Needed: 20,000 a year of the lower plate of a centrifugal fan wheel. It joins the blades to the motor's rotor cup and turns the incoming air outward. Heights run up from the wheel's underside.

- Rotor cup: steel, outside 95 mm, straight from height 26 upward. Above 35 its wall must stay free for the air.
- Shaft end and nut: inside the hub, down to height 10, 19 mm across.
- Blades: eleven, lower edges at height 1.4. Each is an arc of 60 mm radius with its tip at radius 86.3, at 21° to the tangent. Seen from above, it runs anticlockwise from its inner end to the tip, hollow side towards the axis.
- Blade tabs: 5 × 0.6 mm, centred 7.5, 19.5 and 31.5 mm along the arc from the tip, folded flat underneath.
- Loads: 0.4 N m of torque; 26 N outward on each tab in a 4,300 rpm spin test.
- Air with oil mist.

A hat shape does all of this in one pressing of 0.8 mm DC01. The disc is 174 mm across and carries the blades. A cone rises from it, clears the nut and guides the air outward, and ends in a sleeve round the cup.

The sleeve's bore is 94.92 mm, so it goes on 0.08 mm tight. That stretches it by 0.08/95, or up to 177 MPa, which is near the yield of this soft steel. I therefore use the fit to centre the plate and let spot welds carry the torque, only 0.4 / 0.0475 = 8.4 N at that radius. Plate and cup are zinc plated after welding.

The 33 slots are 0.9 × 5.3 mm, which gives each tab 0.3 mm of play lengthwise and 0.25 mm across, since it bows by 0.05 mm with the blade. The bends are 15 mm at the sleeve and 5 mm at the disc, easy radii for drawing.

The model, in CadQuery:

```python
"""Back plate."""

from math import atan2, cos, degrees, pi, sin, tan
import cadquery as cq

SHEET = 0.8
PLATE_D = 174
BLADES = 11
BLADE_T = 0.6
BLADE_R = 60
BLADE_TIP_R, OUTLET_ANGLE = 86.3, 21
TABS_AT = (7.5, 19.5, 31.5)  # along the blade from its trailing edge
TAB_SLOT_L, TAB_SLOT_W = 5.3, 0.9
PLATE_Z = BLADE_T
CONE_R, CONE_TOP, SLEEVE_TOP = 54.3, 23.5, 35
CONE_FOOT_BEND, CONE_TOP_BEND = 5, 15
CUP_D = 95
ROTOR_FIT = 0.08


def turned(angle):
    """A turn about the rotor's axis."""
    return cq.Location((0, 0, 0), (0, 0, 1), angle)


def on_blade(along):
    """A place on the blade's middle arc: x points out of the convex face, y to the trailing edge."""
    centre = cq.Location((BLADE_TIP_R, 0, 0)) * turned(-OUTLET_ANGLE) * cq.Location((-BLADE_R, 0, 0))
    return centre * turned(-degrees(along / BLADE_R)) * cq.Location((BLADE_R, 0, 0))


def on_bend(centre, radius, angle):
    """A point (r, z) on a bend, by its direction from the bend's centre: 0 is level towards the axis, pi / 2 straight down."""
    return centre[0] - radius * cos(angle), centre[1] - radius * sin(angle)


TAB_PLACES = [on_blade(along) for along in TABS_AT]
BLADE_PLACES = [turned(i * 360 / BLADES) for i in range(BLADES)]
PLATE_SLOTS = [turn * tab for turn in BLADE_PLACES for tab in TAB_PLACES]
SLEEVE_R = (CUP_D - ROTOR_FIT) / 2

# The cone's lean from the axis, and the centres of its two bends
LEAN = atan2(CONE_R - SLEEVE_R, CONE_TOP - PLATE_Z)
TOP_CENTRE = (SLEEVE_R + CONE_TOP_BEND, CONE_TOP + CONE_TOP_BEND * tan(LEAN / 2))
FOOT_CENTRE = (CONE_R + CONE_FOOT_BEND * tan((pi / 2 - LEAN) / 2), PLATE_Z + CONE_FOOT_BEND)
TOP_MID, FOOT_MID = LEAN / 2, (LEAN + pi / 2) / 2
TOP_INNER, FOOT_INNER = CONE_TOP_BEND - SHEET, CONE_FOOT_BEND - SHEET

plate = (
    cq.Workplane("XZ")
    .moveTo(SLEEVE_R, SLEEVE_TOP)
    .lineTo(*on_bend(TOP_CENTRE, CONE_TOP_BEND, 0))
    .threePointArc(on_bend(TOP_CENTRE, CONE_TOP_BEND, TOP_MID), on_bend(TOP_CENTRE, CONE_TOP_BEND, LEAN))
    .lineTo(*on_bend(FOOT_CENTRE, CONE_FOOT_BEND, LEAN))
    .threePointArc(on_bend(FOOT_CENTRE, CONE_FOOT_BEND, FOOT_MID), on_bend(FOOT_CENTRE, CONE_FOOT_BEND, pi / 2))
    .lineTo(PLATE_D / 2, PLATE_Z)
    .lineTo(PLATE_D / 2, PLATE_Z + SHEET)
    .lineTo(*on_bend(FOOT_CENTRE, FOOT_INNER, pi / 2))
    .threePointArc(on_bend(FOOT_CENTRE, FOOT_INNER, FOOT_MID), on_bend(FOOT_CENTRE, FOOT_INNER, LEAN))
    .lineTo(*on_bend(TOP_CENTRE, TOP_INNER, LEAN))
    .threePointArc(on_bend(TOP_CENTRE, TOP_INNER, TOP_MID), on_bend(TOP_CENTRE, TOP_INNER, 0))
    .lineTo(SLEEVE_R + SHEET, SLEEVE_TOP)
    .close()
    .revolve(360, (0, 0, 0), (0, 1, 0))
)

slots = cq.Workplane("XY").pushPoints(PLATE_SLOTS).rect(TAB_SLOT_W, TAB_SLOT_L).extrude(SLEEVE_TOP)

result = plate.cut(slots)
```
